- Limits a hinged guard wing to between level and 30° up. It is fixed under the wing and meets a fixed plate.
- Datum: the hinge axis; x towards the wing, y up, with the wing level.
- Fixed plate: top at y = -4, underside at y = -9, edge at x = 4.
- Wing: 2 mm sheet from x = 12 outward, underside at y = -6, with holes for M4 at x = 22 and 42.
- A ridge pushes the lifted wing with 9.1 N m. The thin hinges mustn't carry this moment at either stop.
- Room: 20 mm along the axis; inward to x = -44.
- Mud and stones.
- Yearly need: 100.

A stop that touches the plate from one side only would use the hinge as its other support. So this one grips the plate from both sides, as a spanner does.

Level, a lower jaw reaching to x = -40 bears on the underside, and the throat's roof on the top near the edge. At 30° an upper jaw, sloped to suit, lies on the top 18.5 mm inside the axis, and a ledge in the throat bears below, 2.4 mm outside it. The pair is 20.9 mm apart: 9.1 N m / 20.9 mm = 435 N.

The neck behind the throat is weakest, 6.5 mm wide. At 12 mm thick it sees 435 N × 28 mm / 84.5 mm³ = 145 MPa in bending, which 6061-T6 bears.

The whole action lies in one outline, so I cut it by laser from plate and tap two M4 holes through its edge. A tail to x = 90 supports the wing's sheet.

CAD program (CadQuery, mm):

```python
"""Stop fork. Its origin is the hinge's axis. At both stops it grips the carriage plate as a spanner does, and so spares the hinges:
level, between its lower jaw and the throat's roof; at full lift, between its upper jaw and the ledge in the throat's floor."""

import math
import cadquery as cq

DECK_Z = 149
DECK_T = 5
DECK_HALF = 48
DECK_TOP = DECK_Z + DECK_T
WING_T = 2
WING_ROOT = 56
WING_LIFT = 30
HINGE_Y = 44
HINGE_Z = 158
FORK_T = 12
FORK_SCREW_Y = (66, 86)
FORK_JAW, FORK_TAIL = 40, 90  # its reach under the carriage plate and under the wing
FORK_RAMP, FORK_RELIEF = (-4, 1), 1.5  # lead-in from the upper jaw to the throat's roof, and room under the plate's edge as the fork swings


def rounded(points, thickness):
    """A plate with an outline through (x, y) or (x, y, corner radius)."""
    plate = cq.Workplane("XY").polyline([p[:2] for p in points]).close().extrude(thickness)
    for x, y, radius in (p for p in points if len(p) > 2):
        plate = plate.edges(cq.selectors.NearestToPointSelector((x, y, thickness / 2))).fillet(radius)
    return plate


FORK_TOP, FORK_BOTTOM = DECK_TOP - WING_T - HINGE_Z, -20

slope, throat, back, tip = math.radians(WING_LIFT), DECK_HALF - HINGE_Y + 1, WING_ROOT - HINGE_Y - 0.5, -18
top, bottom = DECK_TOP - HINGE_Z, DECK_Z - HINGE_Z
jaw = lambda x: (x, top / math.cos(slope) - x * math.tan(slope))
ledge, floor = bottom * math.tan(slope / 2), bottom - FORK_RELIEF
mouth = [jaw(tip), jaw(FORK_RAMP[0]), (FORK_RAMP[1], top), (throat, top, 1), (throat, floor, 2), (ledge + FORK_RELIEF / math.tan(slope), floor, 2), (ledge, bottom), (-FORK_JAW, bottom)]
heel = FORK_SCREW_Y[1] - HINGE_Y + 8
fork = rounded([(-FORK_JAW, FORK_BOTTOM, 2), (heel, FORK_BOTTOM), (FORK_TAIL, FORK_TOP - 6, 2), (FORK_TAIL, FORK_TOP),
                (back, FORK_TOP), (back, 2, 5), (tip + 3, 11, 2), *mouth], FORK_T)
screws = (
    cq.Workplane("XZ", origin=(0, FORK_BOTTOM, FORK_T / 2))
    .pushPoints([(y - HINGE_Y, 0) for y in FORK_SCREW_Y])
    .circle(4 / 2)
    .extrude(-(FORK_TOP - FORK_BOTTOM))
)

result = fork.cut(screws)
```
